On each side of a restaurant robot, a swinging arm joins a hub motor, a castor and a spring; 3,000 are needed a year. Measured from the floor under the axle (y back, z up), it turns on a 10 mm pin at y −100, z 110, in 12 mm bushes with 1 mm flanges, inside a 34.4 mm fork. It holds a 16 mm shaft with 12 mm flats at y 0, z 82.5, pressed up by a cap with M6 screws 18 × 34 apart. A castor plate bears against it at z 90, with M6 screws at y −206 and −170. A 10 mm rod passes at y 65, with a 25 mm spring standing at z 100 and 18 mm rubber buffers ending at z 59 below and starting at z 118 above. It swings 6 degrees each way, or 9 with a buffer squeezed. Tyre or castor may bring 340 N, and the motor 15 Nm. Floors are wet.

Bending hardly matters here: the tyre's 340 N at 100 mm is 34 Nm, which gives about 3 MPa at the pivot's bore. The heights of pin and shaft set the depth instead. A 50 × 32 bar of 6061-T6, 300 long, covers z 77 to 127 and holds both. All its features open to the sides, the top or the underside, so it is milled from sawn bar.

The shaft's seat is a slot, 16.1 wide, open downward. The shaft's lower flat stands 0.5 below the arm, so the cap squeezes the shaft before it meets the arm. The four threads are 17 deep.

Under the nose the arm is stepped up to z 90 for the castor plate. The tail is cut down to 23 mm, with its top at z 100 as the spring's seat. That leaves 18 mm to either buffer, whose far edge, 174 mm from the pin, it meets at about 6 degrees. The rod's slot, 12 × 25, keeps clear of it up to 9 degrees.

CAD program (CadQuery, mm):

```python
"""Suspension arm. About x = 0, at its height over the floor. The axle's seat opens downward; the castor's plate lies against the step under the nose."""

from math import radians, tan
import cadquery as cq

BASE_T = 6
TYRE_D = 165
AXLE_Z = TYRE_D / 2
CASTOR_Y = (-188, 178)
CASTOR_H = 84
ARM_W, ARM_BAR, ARM_ENDS, ARM_STEP_Y, ARM_TAIL_H = 32, 50, (-218, 82), 32, 23
ROCKER_PLATE_W, ROCKER_SCREWS = 60, 36
PIVOT_Y = -100
PIVOT_Z = 110
BUSH_D = 12
BUSH_CHAMFER = 1
CAP_SCREWS = (18, 34)
CAP_GAP = 0.5
ROD_Y = 65
ROD_SLOT = (12, 25)
SHAFT_D = 16
SHAFT_FLATS = 12


def grid(across, along, at=(0, 0)):
    """The four corners of a hole pattern."""
    return [(at[0] + i * across / 2, at[1] + k * along / 2) for i in (-1, 1) for k in (-1, 1)]


TAP_DRILL = {3: 2.5, 4: 3.3, 5: 4.2, 6: 5}


def tapped(at, size, depth):
    """A blind thread at its major diameter, the tap drill's run beyond it, and the drill's point."""
    drill, deep = TAP_DRILL[size] / 2, depth + 0.6 * size
    return (
        cq.Workplane("XZ")
        .polyline([(0, 0), (size / 2, 0), (size / 2, depth), (drill, depth), (drill, deep), (0, deep + drill * tan(radians(31)))])
        .close()
        .revolve(360, (0, 0, 0), (0, 1, 0))
        .translate(at)
    )


ARM_UNDER = AXLE_Z - SHAFT_FLATS / 2 + CAP_GAP
SPRING_Z = ARM_UNDER + ARM_TAIL_H
SEAT_W, SEAT_Z, CAP_TAP, NOSE_TAP = SHAFT_D + 0.1, AXLE_Z + SHAFT_FLATS / 2, 17, 13
NOSE_UNDER, NOSE_STEP_Y = CASTOR_H + BASE_T, CASTOR_Y[0] + ROCKER_PLATE_W / 2


def rocker_screws():
    return [(0, CASTOR_Y[0] + end * ROCKER_SCREWS / 2) for end in (-1, 1)]


(nose, tail), top = ARM_ENDS, ARM_UNDER + ARM_BAR
arm = (
    cq.Workplane("YZ")
    .workplane(offset=-ARM_W / 2)
    .polyline([
        (nose, NOSE_UNDER), (NOSE_STEP_Y, NOSE_UNDER), (NOSE_STEP_Y, ARM_UNDER),
        (-SEAT_W / 2, ARM_UNDER), (-SEAT_W / 2, SEAT_Z), (SEAT_W / 2, SEAT_Z), (SEAT_W / 2, ARM_UNDER),
        (tail, ARM_UNDER), (tail, SPRING_Z), (ARM_STEP_Y, SPRING_Z), (ARM_STEP_Y, top), (nose, top),
    ])
    .close()
    .moveTo(PIVOT_Y, PIVOT_Z)
    .circle(BUSH_D / 2)
    .extrude(ARM_W)
    .edges("%CIRCLE")
    .chamfer(BUSH_CHAMFER)
)
arm = arm.cut(cq.Workplane("XY").center(0, ROD_Y).slot2D(ROD_SLOT[1], ROD_SLOT[0], 90).extrude(top))
for x, y in grid(*CAP_SCREWS):
    arm = arm.cut(tapped((x, y, ARM_UNDER), 6, CAP_TAP))
for x, y in rocker_screws():
    arm = arm.cut(tapped((x, y, NOSE_UNDER), 6, NOSE_TAP))

result = arm
```
